- Seals a removable connector plate against an opening in a cast-iron robot base. Electronics sit behind it.
- Datum: the middle of the connector plate's lower edge.
- Connector plate: steel, 5 mm thick, 212 mm wide and 280 mm high, with 8 mm corner radii.
- Opening in the casting: 168 mm wide, from 14 to 262 mm above the datum, with 12 mm corner radii.
- Six M6 screws clamp the plate, 96 mm to either side of the middle, at heights of 16, 141 and 266 mm.
- The casting's face is painted but not machined.
- Must keep out oil mist, dust and splashes. The plate comes off for service.
- 60 a year.

The face is as cast, so the seal has to fill its unevenness; an O-ring would need a machined face. A 2 mm sheet of NBR does this and stands up to oil. It is meant to be squeezed by a fifth, to 1.6 mm.

The outline follows the connector plate, so nothing sticks out, and the window follows the opening, so no rubber hangs into it. This leaves a land 22 mm wide at the sides, 14 mm at the bottom and 18 mm at the top.

The six holes are 6.6 mm, clear of the M6 screws, which also keep the gasket in place while the plate is fitted. At every hole at least 8.7 mm of rubber remains towards the opening.

It is cut flat from sheet in one operation and needs no moulding tool.

CAD program (build123d, mm):

```python
"""Plate gasket. The middle of the connector plate's lower edge, the brief's datum, is at x = 0, y = 34; y runs up."""

import math
from build123d import *

CUT = Mode.SUBTRACT
CLEAR = {3: 3.4, 4: 4.5, 5: 5.5, 6: 6.6, 8: 9, 10: 11, 12: 13.5, 16: 17.5, 20: 22, 24: 25}


def rectangle(x0, x1, y0, y1, r=0):
    return [(x0, y0, r), (x1, y0, r), (x1, y1, r), (x0, y1, r)]


def grid(xs, ys):
    return [(x, y) for x in xs for y in ys]


def chamfered(corners):
    """Corners (x, y, size): a negative size is a chamfer, and becomes two corners."""
    out = []
    for k, (x, y, *size) in enumerate(corners):
        if size and size[0] < 0:
            for u, v, *_ in (corners[k - 1], corners[(k + 1) % len(corners)]):
                share = -size[0] / math.hypot(u - x, v - y)
                out.append((x + (u - x) * share, y + (v - y) * share, 0))
        else:
            out.append((x, y, size[0] if size else 0))
    return out


def outline(corners):
    """A sketch through corners (x, y, radius)."""
    corners = chamfered(corners)
    if sum(a[0] * b[1] - a[1] * b[0] for a, b in zip(corners, corners[1:] + corners[:1])) < 0:
        corners.reverse()
    with BuildSketch() as sketch:
        Polygon(*[c[:2] for c in corners], align=None)
        for x, y, r in corners:
            if r:
                fillet(sketch.vertices().sort_by_distance((x, y, 0))[0], r)
    return sketch.sketch


def disc(d, *centres):
    with BuildSketch() as sketch:
        with Locations(*(centres or [(0, 0)])):
            Circle(d / 2)
    return sketch.sketch


def prism(shape, z0, z1, on=Plane.XY, mode=Mode.ADD, taper=0):
    """Extrudes a sketch, or corners, from z0 to z1 above a plane."""
    sketch = outline(shape) if isinstance(shape, list) else shape
    faces = [face if z1 > z0 else -face for face in (on.offset(z0) * sketch).faces()]
    extrude(faces, abs(z1 - z0), dir=on.z_dir * math.copysign(1, z1 - z0), taper=taper, mode=mode)


def spun(profile, on=Plane.XY, mode=Mode.ADD):
    """Revolves corners (radius, height, fillet) about a plane's normal."""
    revolve((Plane(on.origin, on.x_dir, -on.y_dir) * outline(profile)).faces(), Axis(on.origin, on.z_dir), mode=mode)


def drill_depth(holes):
    """How deep the drill's full diameter goes in a blind hole."""
    return holes.depth + {"tap": 2.5 * (holes.pitch or 0), "ream": 1, "drill": 0}[holes.kind]


def drill_size(holes):
    if holes.kind == "drill":
        return holes.d
    size = holes.d - (holes.pitch if holes.kind == "tap" else 0.2 if holes.d <= 13 else 0.5)
    return round(size + 0.001, 1) if size <= 13 else round(size * 2) / 2


def drill(groups):
    """Cuts groups of holes; blind ones end in the drill's point."""
    for holes in groups.values():
        r, core, deep = holes.d / 2, (drill_size(holes) if holes.kind == "tap" else holes.d) / 2, drill_depth(holes)
        rim, step = (holes.sink[0] / 2, holes.sink[1]) if holes.sink else (r, 0)
        mouth = [(rim, 0), (rim, step), (r, step)] if step else [(rim, 0), (r, rim - r)] if holes.sink else [(r, 0)]
        end = [(0, holes.depth)] if holes.through else [(core, holes.depth), (core, deep)] * (core < r) + [(0, deep + 0.6 * core)]
        with BuildPart(mode=Mode.PRIVATE) as tool:
            spun([(0, 0), *mouth, (r, holes.depth), *end])
        add([Plane(at, z_dir=holes.way) * tool.part.solid() for at in holes.at], mode=CUT)


PANEL_SCREWS, PANEL_OUTLINE, PANEL_WINDOW = grid((-96, 96), (50, 175, 300)), rectangle(-106, 106, 34, 314, 8), rectangle(-84, 84, 48, 296, 12)
GASKET_T = 2
shape = PANEL_OUTLINE
thickness = GASKET_T
holes = None
windows = [PANEL_WINDOW, disc(CLEAR[6], *PANEL_SCREWS)]

with BuildPart() as piece:
    prism(shape, 0, thickness)
    for window in windows:
        prism(window, 0, thickness, mode=CUT)
    drill(holes or {})

result = piece.part
```
